- Push button of a laptop stand's joint. It releases the lock and points to the angle on a dial round it. 600,000 a year.
- Datum: joint axis and the outer face of the sliding lock's web, locked; heights run outward.
- The web is 1.5 mm thick, with two slots 3.3 mm wide, from 5.5 to 7.4 mm either side of the axis. The button joins it there, pushes it 4.3 mm and returns with it, never turning on it.
- On the way it passes a fixed steel disc from 2.3 to 3.8, with slots 6.6 mm long, from 5.8 to 8 mm off the axis.
- A screw head 7.4 mm across stands on the axis up to 7.5.
- The well round the button is 20.6 mm across. The dial's face is at 14.3, and another link sweeps just above it.
- Push: up to 21 N by fingertip.
- Seen and touched; must stand out from black surroundings.

A fingertip pushes up to 21 N, so the cap fills the well: 20 mm across, slightly domed. Its crown lies at 14.0, 0.3 mm under the dial's face, where a passing link can't catch it.

Two legs straddle the screw. Each is 1.4 × 5 mm and ends in a shoulder that pushes the web. A thinner tongue goes on through the slot, and its barb catches behind the web with 0.2 mm of play. To snap in, each leg bends 0.45 mm over some 13.6 mm, a strain of about 0.5%, which ABS takes easily. The barbs' backs are square, so the button stays in for good.

Fully pressed, the cap comes down to the screw's head; a 0.5 mm recess underneath clears it.

It is moulded in ABS, with a slide at each side for the barbs, and sprayed silver. A sunk triangle is the pointer. The gate sits on a flat 0.3 mm deep on the rim, so its stub doesn't touch the well.

CAD program (OpenSCAD, mm):

```openscad
// Button. Its legs' shoulders, at z = 0, push the web of the gear, which is the sliding lock. The crown lies just under the dial's face, so that the next link passes over it.

$fn = 96;
eps = 0.01;

FINE_DRAFT = 0.5;
PLAY = 0.2;
PIVOT_PLAY = 0.3;
HUB_T = 13.7;
THRUST = 0.8;  // the ring on which a dial housing runs, which keeps the links apart
LAYER = HUB_T + THRUST;
GEAR_WEB = 1.5;
REBATE = 1.5;
LEG_X = 6.7;
LEG_T = 1.4;
LEG_W = 5;
TONGUE_T = 1.1;
TONGUE_W = 3;
BARB = 0.45;
BARB_L = 2;
GEAR_SLOT_OUT = 7.4;
MOUTH = PLAY - REBATE;  // MOUTH, PUSH and LAYER are heights from the rim of the joint's fixed half, 0.2 below z = 0; locked, the web lies between MOUTH and PUSH
PUSH = MOUTH + GEAR_WEB;
BUTTON_D = 20;
BUTTON_RIM = 1.3;
BUTTON_DOME = 0.8;
BUTTON_RECESS = 0.5;
BUTTON_H = LAYER - PIVOT_PLAY - PUSH;
BUTTON_GATE = BUTTON_D / 2 - 0.3;  // a flat on the rim, down in the well, keeps the gate's vestige off the housing

top = BUTTON_H;
r = BUTTON_D / 2;
catch = -GEAR_WEB - PLAY;
under = top - BUTTON_DOME - BUTTON_RIM;
inner = LEG_X - TONGUE_T / 2;
outer = LEG_X + TONGUE_T / 2;
barb = GEAR_SLOT_OUT + BARB;
dome_r = (pow(r, 2) + pow(BUTTON_DOME, 2)) / (2 * BUTTON_DOME);

module crown() {
    dome_a = asin(r / dome_r);
    steps = 16;
    rotate_extrude()
        polygon(concat(
            [[0, under + BUTTON_RECESS], [3, under + BUTTON_RECESS], [5, under], [r, under]],
            [for (i = [steps:-1:0])
                let (a = dome_a * i / steps)
                [dome_r * sin(a), top - dome_r + dome_r * cos(a)]]
        ));
}

module gate() {
    translate([-r, BUTTON_GATE, 0])
        cube([2 * r, r, top + 1]);
}

// narrows from the crown down to the shoulder
module leg() {
    slope = 2 * tan(FINE_DRAFT);
    foot = [LEG_T - slope * under, LEG_W - slope * under];
    head = [LEG_T + slope * eps, LEG_W + slope * eps];
    linear_extrude(under + eps, scale = [head[0] / foot[0], head[1] / foot[1]])
        square(foot, center = true);
}

module legs() {
    for (x = [-LEG_X, LEG_X])
        translate([x, 0, 0])
            leg();
}

module tongues() {
    for (side = [0, 1])
        mirror([side, 0, 0])
            rotate([90, 0, 0])
                linear_extrude(TONGUE_W, center = true)
                    polygon([
                        [inner, eps], [inner, 0], [inner + 0.1, catch - BARB_L],
                        [outer - 0.2, catch - BARB_L], [barb, catch - 0.3],
                        [barb, catch], [outer, catch], [outer, eps]
                    ]);
}

module pointer() {
    translate([-0.6 * r, 0, top - BUTTON_DOME + 0.1])
        rotate(180)
            cylinder(d = 4, h = BUTTON_DOME, $fn = 3);
}

difference() {
    union() {
        difference() {
            crown();
            gate();
        }
        legs();
        tongues();
    }
    pointer();
}
```
